- Closes the grease-filled pocket of three spur gears in the side of a robot's tilting head, and steadies the outer end of the middle gear's pin.
- Datum, mm: tilt axis; x toward the tool, z up, depth from the cover's seat.
- Pocket: 47 wide with round ends centred at x = 0 and 73. A 0.5 gasket lies between.
- M4 threads at (-31, 0), (0, ±31), (50, ±31) and (96, ±19).
- Pin: Ø12 at (37.5, 0), standing 3.5 proud of the seat. Its other end is held in the head.
- The gears put up to 630 N sideways on the pin.
- A grease nipple M6 must reach the pocket.
- A cable bracket will share the screws at (50, -31) and (96, -19).
- The head's front face is at x = 102.
- 1,500 a year; mist and dust outside.

A thin lid would seal the pocket, but this one also has to hold a pin. I use 8 mm S235 plate, laser-cut, then drilled and bored.

The pin's seat is a blind bore of 12.04 mm, 4.5 mm deep. That leaves 1 mm beyond the pin's end and 3.5 mm of solid plate outside, so grease has no way out there. If the cover takes half of the 630 N, the seat bears 315 / (12 x 3.5) = 7.5 MPa.

The outline follows the pocket, 76 mm high at most, with its front corners cut back and its front edge flush with the head at x = 102. Seven 4.5 mm holes surround the pocket, and the thick plate spreads their clamping between them. The nipple's thread is at (18.75, 16), inside the pocket's outline. The outer face is flat, so the bracket can lie straight on it.

The part in CadQuery (millimetres):

```python
"""Gear cover. y = 0 is the level of the tool's axis: the cover's seat lies at y = -76.5, and its outer face at y = -84.5."""

import cadquery as cq

SLIP = 0.04
CLEARANCE = {3: 3.4, 4: 4.5, 5: 5.5, 6: 6.6, 8: 9, 10: 11, 12: 13.5, 16: 17.5, 20: 22}  # ISO 273
EAR_GEARS = (1.5, 25, 25)  # module, pinion, wheel
SHAFT = 12
HEAD_FRONT = 102
RIGHT_EAR = (-76, -48)
IDLER_END = -80
EAR_COVER, EAR_GASKET, EAR_COVER_SIDE = 8, 0.5, [(HEAD_FRONT, 26), (90, 38), (-18, 38), (-38, 20)]
EAR_SCREWS = [(-31, 0), (0, 31), (0, -31), (50, 31), (50, -31), (96, 19), (96, -19)]


def centres(pair):
    module, pinion, wheel = pair
    return module * (pinion + wheel) / 2


IDLER_X = centres(EAR_GEARS)
COVER_SEAT = RIGHT_EAR[0] - EAR_GASKET
NIPPLE = (IDLER_X / 2, 16)

result = (
    cq.Workplane("XZ", origin=(0, COVER_SEAT, 0))
    .polyline(EAR_COVER_SIDE + [(x, -z) for x, z in reversed(EAR_COVER_SIDE)])
    .close()
    .extrude(EAR_COVER)
    .edges("|Y")
    .fillet(8)
    .pushPoints(EAR_SCREWS)
    .circle(CLEARANCE[4] / 2)
    .cutBlind(EAR_COVER)
    .pushPoints([NIPPLE])
    .circle(6 / 2)
    .cutBlind(EAR_COVER)
    .pushPoints([(IDLER_X, 0)])
    .circle((SHAFT + SLIP) / 2)
    .cutBlind(COVER_SEAT - IDLER_END + 1)  # a blind seat for the outer end of the idler's pin
)
```
